A truck's control box, in front of its mast, needs an outer wall all round. x is from the centreline, depth forward from the mast's front face, z from the box's underside, in mm.

- Four supports have M6 threads at depth 18, z 39 and 301. Their outer faces are at x ±350.
- Inside goes a back wall at depth 85, with 16 air slots of 44 x 5 near each side. A front frame, 704 wide, is welded on the front edge at depth 318. Room is needed for units 90 deep and a door with a screen.
- Box and contents weigh about 30 kg.
- On both sides: an emergency stop at depth 192, z 119, and a sounder at depth 188, z 291, in 22 mm panel fittings.
- Underneath: an M8 antenna at x 310, depth 195, and an M32 cable gland at x 262, depth 130.
- The door's lower edge slopes inward.
- Electronics are air cooled; the site is dry.
- 200 a year.

The four walls are one strip of 1.9 mm S235, laser cut flat, bent at four corners of 25 mm radius and closed by a weld in the middle of the underside, where nobody sees it. It measures 704 x 390 mm outside.

The sides run on behind the back wall as ears, to 4 mm from the mast. They lie flat on the supports, with 6.6 mm holes for the M6 screws, so no brackets are needed. The ears end 2 mm before the lower bends, which keeps the cuts out of the bent metal.

Each ear has 16 slots, 44 x 5 mm. Air enters there, behind the back wall, which a dry site allows.

The front lower edge is cut back 22 mm for the sloping door. Panel holes are 22.5 mm; antenna and gland get 8.5 and 32.5 mm.

CAD program (CadQuery, mm):

```python
"""Box shell. The part's y is the height z over the box's underside + 1415, and its z is the depth + 40.
The constants give a depth as a negative number, -(depth + 40)."""

import cadquery as cq

T2 = 1.9
BOX_HALF, BOX_Z, BOX_Y, BOX_R = 352, (1415, 1805), (-358, -125), 25
EAR_Y, EAR_TOP, EAR_SCREWS = -44, 1755, [(-58, 1454), (-58, 1716)]
PANEL_HOLE = 22.5
SOUNDER, SIDE_STOP, ANTENNA, GLAND = (-228, 1706), (-232, 1534), (310, -235), (262, -170)
VENT_Y, VENT_Z, VENT_PITCH, VENTS = (-122, -78), 1487, 13, 16
SEAM = 0.2

BOX_CHIN = BOX_Y[0] + 22

low, high = BOX_Z[0] + BOX_R + 2, BOX_Z[1] - BOX_R - 2

# bent sheet, open at the front and back, with its seam in the middle of the underside
p = (
    cq.Workplane("XY", origin=(0, sum(BOX_Z) / 2, -EAR_Y))
    .rect(2 * BOX_HALF, BOX_Z[1] - BOX_Z[0])
    .extrude(EAR_Y - BOX_Y[0])
    .edges("|Z")
    .fillet(BOX_R)
    .faces("|Z")
    .shell(-T2)
)
p = p.cut(cq.Workplane("XY", origin=(0, BOX_Z[0], 200)).box(SEAM, 10, 400))

side = cq.Plane(origin=(-400, 0, 0), xDir=(0, 0, -1), normal=(1, 0, 0))

# the ears stop short of the bends
above_ears = (
    cq.Workplane(side)
    .polyline([(BOX_Y[1], 1900), (BOX_Y[1], high), (BOX_Y[1] + 22, EAR_TOP), (0, EAR_TOP), (0, 1900)])
    .close()
    .extrude(800)
    .edges(cq.selectors.NearestToPointSelector((0, EAR_TOP, -(BOX_Y[1] + 22))))
    .fillet(25)
)
below_ears = (
    cq.Workplane(side)
    .polyline([(BOX_Y[1], 1300), (0, 1300), (0, low), (BOX_Y[1], low)])
    .close()
    .extrude(800)
)
chin = (
    cq.Workplane(side)
    .polyline([(-400, 1300), (BOX_CHIN, 1300), (BOX_CHIN, low), (BOX_Y[0], low + 22), (-400, low + 22)])
    .close()
    .extrude(800)
)
p = p.cut(above_ears).cut(below_ears).cut(chin)

side_holes = (
    cq.Workplane(side)
    .pushPoints([(sum(VENT_Y) / 2, VENT_Z + k * VENT_PITCH) for k in range(VENTS)])
    .slot2D(VENT_Y[1] - VENT_Y[0], 5)
    .pushPoints(EAR_SCREWS)
    .circle(6.6 / 2)
    .pushPoints([SOUNDER, SIDE_STOP])
    .circle(PANEL_HOLE / 2)
    .extrude(800)
)
p = p.cut(side_holes)

for (x, y), d in ((ANTENNA, 8.5), (GLAND, 32.5)):
    p = p.cut(cq.Workplane("XZ", origin=(x, BOX_Z[0] - 1, -y)).circle(d / 2).extrude(-5))

result = p
```
